- Lifts a low mixing cup nearer to the paint outlet. Users stack one, two or three on a scale's pan; three should lift the cup by about 50 mm.
- The pan is 166 mm across. In its top is a round recess, 110 mm across and 2.5 mm deep, in which cups with a base of 100 to 108 mm stand.
- Every ring must offer the cup the same recess, and must drop on and lift off by hand.
- Load: a cup of up to 3 kg.
- The scale has 700 g to spare for all three together.
- Wet paint, water and scrubbing; it will be dropped on concrete.
- 900 a year.

If the ring copies the pan's recess on top and has a matching spigot below, any number of them stack. So each has a recess of 110 x 2.5 mm and a spigot 109.6 mm across and 2 mm high. The spigot is 0.5 mm shorter than the recess is deep, so the ring stands on its outer shoulder and not on dried paint. Each lifts the cup by 17 mm, three by 51.

Acetal suits the job: it is tough, takes up little water and is easily wiped. At 900 a year I turn it from tube in two set-ups instead of paying for a mould.

The bore is 86 mm, which leaves the cup a ledge 12 mm wide, and the outside is 122 mm, so 6 mm stand round the recess. That is 98 cm³ or about 138 g, and 414 g for three, within the scale's 700 g. Chamfers at the recess and spigot lead one ring into the next.

The smallest cup sets the bore. A base of 100 mm can slide 5 mm off centre in the recess, and its far edge is then 45 mm from the axis. With a bore of 96 mm that edge would hang 3 mm short of the ledge, where a push can tip the cup into the bore; 86 mm keeps at least 2 mm of ledge under every cup all round.

The part in CadQuery (millimetres):

```python
"""Cup ring."""

import cadquery as cq

CUP_RING_D = 122
CUP_RING_BORE = 86  # keeps 2 of ledge under a 100 cup that stands 5 off centre
CUP_RING_H = 17
CUP_RING_SEAT = 110

CUP_RING_PROFILE = [(CUP_RING_BORE / 2, -2), (CUP_RING_SEAT / 2 - 0.7, -2), (CUP_RING_SEAT / 2 - 0.2, -1.5), (CUP_RING_SEAT / 2 - 0.2, 0), (CUP_RING_D / 2 - 1, 0), (CUP_RING_D / 2, 1), (CUP_RING_D / 2, CUP_RING_H - 1), (CUP_RING_D / 2 - 1, CUP_RING_H),
                    (CUP_RING_SEAT / 2 + 0.5, CUP_RING_H), (CUP_RING_SEAT / 2, CUP_RING_H - 0.5), (CUP_RING_SEAT / 2, CUP_RING_H - 2.5), (CUP_RING_BORE / 2, CUP_RING_H - 2.5)]

result = cq.Workplane("XZ").polyline(CUP_RING_PROFILE).close().revolve(360, (0, 0), (0, 1))
```
